This part is the spine of a 0.75 kg indoor robot, one a year; the datum is its upper face under the middle of the axle, x to the right, y to the rear. Two motor carriers stand on it at x = ±15 to ±21, each with M3 threads at y = ±9 on x = ±18 and with end horns, 34.2 mm apart, that reach down past the seat; a nose block takes four M2 screws at x = ±5.45 and ±14.95, y = -28.8, and a tail runner below has M2 threads at x = 0, y = 57 and 75. A battery 29.6 mm wide lies flat on top from y = -21 to 85, strapped down at y = 22 to 34, the floor is 10 mm below the datum with 5 mm edges to cross, and at worst the whole 7.4 N rests on the runner at y = 66.

Everything on top of this part stands in one plane, so it can be a flat plate with no bends. I cut it from 2 mm 5052 aluminium on the laser. With the full weight on the runner, the 24 mm tail sees 7.4 × 45 = 333 N mm at the neck's end; over 24 × 2² / 6 = 16 mm³ that is 21 MPa, far below yield.

The wings are 34 mm long and enter between the carriers' horns with 0.2 mm of play. The neck is 30 mm wide, so the horns bear on its sides and set the carriers' spacing. The nose widens to 40 mm for the outer screws.

The runner's two holes are countersunk from above to 4.7 mm, which sinks the M2 heads just under the face and lets the battery lie flat. The underside is 8 mm above the floor, which leaves room for screw heads and strap.

The model, in FreeCAD:

```python
"""Bracket. The underside is z = 0, below the middle of the axle."""

import FreeCAD as App
import Part
from FreeCAD import Vector

motor_w = 42
motor_gap = 42
screw_hole = 3.4
sheet_t = 2
cheek_t = 6
cheek_x = (motor_gap - cheek_t) / 2
neck_w = motor_gap - 2 * cheek_t  # the cheeks guide the pack with 0.2 to spare on each side
wing_span = 47
wing_w = 34
cheek_screw_pitch = 18
cheek_screws = [(side * cheek_x, way * cheek_screw_pitch / 2) for side in (-1, 1) for way in (-1, 1)]
sunk_head, head_sink = 2.24, 0.1  # ISO 10642: the head across, in diameters; it lies so far under the face
nose_w, nose_front, nose_back, nose_r = 40, -36, -24, 1
tail_w, tail_end, tail_r = 24, 83, 4
runner_y = 66
runner_screw_d = 2
runner_screw_pitch = 18
runner_hole_d = 2.4
runner_screws = [(0, runner_y + way * runner_screw_pitch / 2) for way in (-1, 1)]
switch_x, switch_y = 10.2, -31
switch_pitch, switch_hole_y, nose_hole_d = 9.5, 2.2, 2.4
nose_screws = [(side * switch_x + way * switch_pitch / 2, switch_y + switch_hole_y) for side in (-1, 1) for way in (-1, 1)]


def rounded_plate(width, front, back, r):
    plate = Part.makeBox(width, back - front, sheet_t, Vector(-width / 2, front, 0))
    corners = [e for e in plate.Edges if e.BoundBox.ZLength > sheet_t / 2]
    return plate.makeFillet(r, corners)


def hole(x, y, d):
    return Part.makeCylinder(d / 2, sheet_t + 2, Vector(x, y, -1))


def countersink_d(d):
    return sunk_head * d + 2 * head_sink


nose = rounded_plate(nose_w, nose_front, nose_back, nose_r)
neck = rounded_plate(neck_w, nose_back - nose_r, motor_w / 2, nose_r)
wings = rounded_plate(wing_span, -wing_w / 2, wing_w / 2, nose_r)
tail = rounded_plate(tail_w, 0, tail_end, tail_r)
bracket = nose.multiFuse([neck, wings, tail]).removeSplitter()

for x, y in nose_screws:
    bracket = bracket.cut(hole(x, y, nose_hole_d))
for x, y in cheek_screws:
    bracket = bracket.cut(hole(x, y, screw_hole))

sink_r = countersink_d(runner_screw_d) / 2
for x, y in runner_screws:
    bracket = bracket.cut(hole(x, y, runner_hole_d))
    # a 90 degree countersink is as deep as its radius
    bracket = bracket.cut(Part.makeCone(0, sink_r, sink_r, Vector(x, y, sheet_t - sink_r)))

result = bracket
Part.show(result)
```
